Small scooter tyres have stiff beads that are hard to lever over a rim. A rover's rims are therefore split at the middle, and this is the outboard half, with the tube's valve. Datum: the wheel's middle plane, outboard positive, in mm.

- Tyre 130/70-8 with inner tube: bead seat 202.4 across; the bead's side rests at 44.5; the rim's edge is 226 across.
- The inboard half lies flat against this one at 0.
- Both sit on a boss 90 across and are held by six M8 bolts on a 118 circle. The bolts are 16 long and need 9 of thread beyond both halves.
- The valve fits a 10 mm hole in a flat wall, and is filled from outboard.
- Load: 490 N upward, 343 N sideways at the tread, 60 N m of drive.
- Sand and knocks.
- 8 a year, and 8 inboard halves.

Sixteen round dishes a year are too few for press tools, but right for spinning over one mandrel, which serves both halves. DC01 is soft enough for the tight steps, and silver paint protects it.

The sheet is 2.5 mm thick. Two halves take 5 mm of the bolt, and 11 mm stay for its thread.

From the 90.5 mm bore a flat ring carries the six 9 mm bolt holes and lies on the other half. The wall then runs outboard to a step, out to the bead seat, and ends in a turned lip that holds the tyre and stiffens the edge.

The step is flat, so the valve's 10 mm hole goes there, at a radius of 89 mm. At 30° it lies midway between two bolts, with room for the bent stem. Friction under the bolts carries the drive: 60/0.059 = 1.0 kN for all six.

The same six bolts hold the halves together against the tyre's air. Loosened on a full tyre, they can let this half fly off, so the flat ring warns between the bolts, in letters 5 mm high: "Let all air out before loosening". That line is about 100 mm long, and two bolt heads leave 44 mm between them, so it runs clockwise through three gaps, opposite the valve. The letters are engraved 0.3 mm deep before the silver paint, to outlast sand and knocks, and then filled with black.

The part in CadQuery (millimetres):

```python
"""Rim half. The outboard half: the same dish, with the valve's hole and a warning."""

import math
import cadquery as cq

CLEAR = {3: 3.4, 4: 4.5, 5: 5.5, 6: 6.6, 8: 9}
DISC_BOSS_D = 90
RIM_T, RIM_PCD, RIM_BEND = 2.5, 118, 3
BEAD_D, RIM_WIDTH, RIM_OD = 202.4, 89, 226  # 3.50-8 rim, with the bead seat of rim code 8 in ISO 6054-2
RIM_BORE, RIM_WELL_R, RIM_WELL_END, RIM_STEP, RIM_LIP = DISC_BOSS_D + 0.5, 73, 79, 23, 7
RIM_INSIDE = [(RIM_BORE / 2, RIM_T), (RIM_WELL_R, RIM_T), (RIM_WELL_END, RIM_STEP + RIM_T), (BEAD_D / 2 - RIM_T, RIM_STEP + RIM_T),
              (BEAD_D / 2 - RIM_T, RIM_WIDTH / 2 + RIM_T), (RIM_OD / 2 - 5, RIM_WIDTH / 2 + RIM_T), (RIM_OD / 2 - 2, RIM_WIDTH / 2 + RIM_LIP)]
VALVE_R, VALVE_D, VALVE_ANGLE = 89, 10, 30  # the hole passes the bent stem of the tube's car valve
WARNING = ("Let all air", "out before", "loosening")  # one phrase in each gap between bolts
WARNING_SIZE, WARNING_R, WARNING_DEPTH = 7.3, 58, 0.3  # this font size makes capitals 5 high


def rim_inside():
    """The rim's dished side, from its bore to its lip."""
    points = [cq.Vector(x, z, 0) for x, z in RIM_INSIDE]
    ways = [(q - p).normalized() for p, q in zip(points, points[1:])]
    bends = [(RIM_BEND + RIM_T / 2) * math.tan(a.getAngle(b) / 2) for a, b in zip(ways, ways[1:])]
    trims = [0, *bends, 0]
    # the straight runs between the bends
    return [(points[i] + way * trims[i], points[i + 1] - way * trims[i + 1]) for i, way in enumerate(ways)]


def make_inner_rim_half():
    """The inboard half, closed all round the tube."""
    inside = rim_inside()
    outside = []
    for start, end in reversed(inside):
        way = (end - start).normalized()
        normal = cq.Vector(way.y, -way.x, 0) * RIM_T
        outside.append((end + normal, start + normal))

    profile = cq.Workplane("XZ").moveTo(inside[0][0].x, inside[0][0].y).lineTo(inside[0][1].x, inside[0][1].y)
    for start, end in inside[1:]:
        profile = profile.tangentArcPoint(start.toTuple(), relative=False).lineTo(end.x, end.y)
    profile = profile.lineTo(outside[0][0].x, outside[0][0].y).lineTo(outside[0][1].x, outside[0][1].y)
    for start, end in outside[1:]:
        profile = profile.tangentArcPoint(start.toTuple(), relative=False).lineTo(end.x, end.y)

    return (
        profile.close()
        .revolve(360, (0, 0, 0), (0, 1, 0))
        .copyWorkplane(cq.Workplane("XY", origin=(0, 0, RIM_T)))
        .polarArray(RIM_PCD / 2, 0, 360, 6)
        .hole(CLEAR[8], RIM_T)
    )


part = (
    make_inner_rim_half()
    .copyWorkplane(cq.Workplane("XY", origin=(0, 0, RIM_STEP + RIM_T)))
    .polarArray(VALVE_R, VALVE_ANGLE, 360, 1)
    .hole(VALVE_D, RIM_T)
)

for k, words in enumerate(WARNING):  # clockwise as seen from outboard, opposite the valve
    a = math.radians(VALVE_ANGLE + 240 - 60 * k)
    plane = cq.Plane(
        origin=(WARNING_R * math.cos(a), WARNING_R * math.sin(a), RIM_T),
        xDir=(math.sin(a), -math.cos(a), 0),
        normal=(0, 0, 1),
    )
    part = part.cut(cq.Workplane(plane).text(words, WARNING_SIZE, -WARNING_DEPTH, combine=False))

result = part
```
